This part carries the thread of a slot nut that is tipped and rolled into an aluminium profile through the slot's mouth. Heights run inward from the underside of the slot's lips.

- Slot: mouth 8.2 mm wide, lips 4.5 mm thick, floor at 7.75 mm. It is 20 mm wide under the lips, with walls that run straight inward for at least 1.5 mm, then close in at 45 degrees to a floor at least 7.5 mm wide.
- An M6 screw enters from the mouth and pulls 9 kN outward against the lips. Its tip must be free to pass through. The part must not turn with it.
- A 5 mm ball, its axis 9.8 mm along the slot from the screw's, bears on the floor. Unloaded, its top is stopped at 8.45 mm; it must sink flush and never fall out.
- The ball's spring is 4.8 mm outside and closes solid at 2.5 mm. Its seat lies 8.5 mm behind the unloaded ball's top.
- At most 25 mm long, screw axis within 8 mm of one end.
- Indoors, sometimes damp; handled with bare fingers.
- 500,000 a year.

Rolling through an 8.2 mm mouth limits the height, so the section is 7.6 mm high and 13.4 mm wide, with flanks leaning in to a narrow crest. Each lip gets about 2.3 mm of flat shoulder. A step 7.9 mm wide and 0.85 mm high sits in the mouth and stops the part from turning.

The section is constant, so it is cold drawn as C45 bar and cut to 22 mm. Only the holes are machined. The M6 thread runs right through, 6.8 mm from one end, countersunk at both mouths.

The ball's pocket is 5.1 mm across, for 0.1 mm of play, and 6.8 mm deep, which leaves a 0.8 mm floor under the spring. The crest stands 0.8 mm above the unloaded ball's centre, so a ring punch can push two lips of steel over the ball and narrow the mouth to 4.74 mm. That needs ductile steel, so the body stays unhardened. Zinc plating protects it, and the cut ends are rounded to 0.2 mm for the fingers.

The model, in build123d:

```python
"""Body. The nut's body, as staked or as it comes to the assembly bench.

z runs inward from the step's face, which lies 0.85 mm outward of the underside of the slot's lips.
"""

from math import sqrt
from build123d import *

LENGTH = 22
WIDTH = 13.4
HEIGHT = 7.6
STEP_W = 7.9  # slides in the 8.2 mouth of slot I8
STEP_H = 0.85
STEP_R = 0.3
ROOT_R = 0.1  # clears the edge of the slot's lip
TIP_R = 0.3
FLANK_ANGLE = 60  # at the shoulder's tip
KNEE_W = 8.2  # the knee is the soft edge between a flank's two facets
KNEE_Z = 5
KNEE_R = 1
UPPER_FACET_R = 60
CREST_W = 2
CREST_R = 0.5
END_R = 0.2  # tumbled edges of the cut ends
THREAD_D = 6
THREAD_FROM_END = 6.8
THREAD_X = LENGTH / 2 - THREAD_FROM_END
SINK_ANGLE = 90
CREST_SINK_D = 7.5
STEP_SINK_D = 6.3  # lead-in for the screw
BALL_D = 5
BALL_PROUD = 1.7
BALL_FROM_END = 5.4
BALL_X = BALL_FROM_END - LENGTH / 2
BALL_Z = HEIGHT + BALL_PROUD - BALL_D / 2
POCKET_D = 5.1  # stock drill, leaves the ball its play
POCKET_DEPTH = 6.8  # flat floor
DENT_CIRCLE = 6
DENT_W = 0.5
DENT_DEPTH = 0.25
LIP_H = 0.6
LIP_R = sqrt((BALL_D / 2) ** 2 - (HEIGHT - BALL_Z) ** 2)


def bar_section():
    """The cold-drawn section: guide step, shoulders, two-facet flanks and crest."""
    with BuildSketch() as section:
        with BuildLine():
            base = Polyline((0, 0), (STEP_W / 2, 0), (STEP_W / 2, STEP_H), (WIDTH / 2 - TIP_R, STEP_H))
            tip = JernArc(base @ 1, (1, 0), TIP_R, 180 - FLANK_ANGLE)
            lower = TangentArc(tip @ 1, (KNEE_W / 2, KNEE_Z), tangent=tip % 1)
            upper = RadiusArc(lower @ 1, (CREST_W / 2, HEIGHT), -UPPER_FACET_R)
            Line(upper @ 1, (0, HEIGHT))
            mirror(about=Plane.YZ)
        make_face()
        for width, z, radius in [(STEP_W, 0, STEP_R), (STEP_W, STEP_H, ROOT_R),
                                 (KNEE_W, KNEE_Z, KNEE_R), (CREST_W, HEIGHT, CREST_R)]:
            fillet([section.vertices().sort_by_distance((y, z))[0] for y in (-width / 2, width / 2)], radius)
    return section.sketch


staked = True

with BuildPart() as body:
    with BuildSketch(Plane.YZ):
        add(bar_section())
    extrude(amount=LENGTH / 2, both=True)
    fillet(body.faces().filter_by(Axis.X).edges(), END_R)

    # Thread, countersunk at both mouths
    with Locations((THREAD_X, 0, HEIGHT)):
        CounterSinkHole(THREAD_D / 2, CREST_SINK_D / 2, counter_sink_angle=SINK_ANGLE)
    with Locations(Location((THREAD_X, 0, 0), (180, 0, 0))):
        CounterSinkHole(THREAD_D / 2, STEP_SINK_D / 2, counter_sink_angle=SINK_ANGLE)

    # Ball pocket; staking dents the crest and narrows the mouth
    mouth_r = LIP_R if staked else POCKET_D / 2
    with BuildSketch(Plane.XZ.shift_origin((BALL_X, 0, HEIGHT))):
        Polygon((0, 0), (0, -POCKET_DEPTH), (POCKET_D / 2, -POCKET_DEPTH),
                (POCKET_D / 2, -LIP_H), (mouth_r, 0), align=None)
        if staked:
            with Locations((DENT_CIRCLE / 2, 0)):
                Polygon((-DENT_W / 2, 0), (0, -DENT_DEPTH), (DENT_W / 2, 0), align=None)
    revolve(axis=Axis((BALL_X, 0, 0), (0, 0, 1)), mode=Mode.SUBTRACT)

result = body.part
```
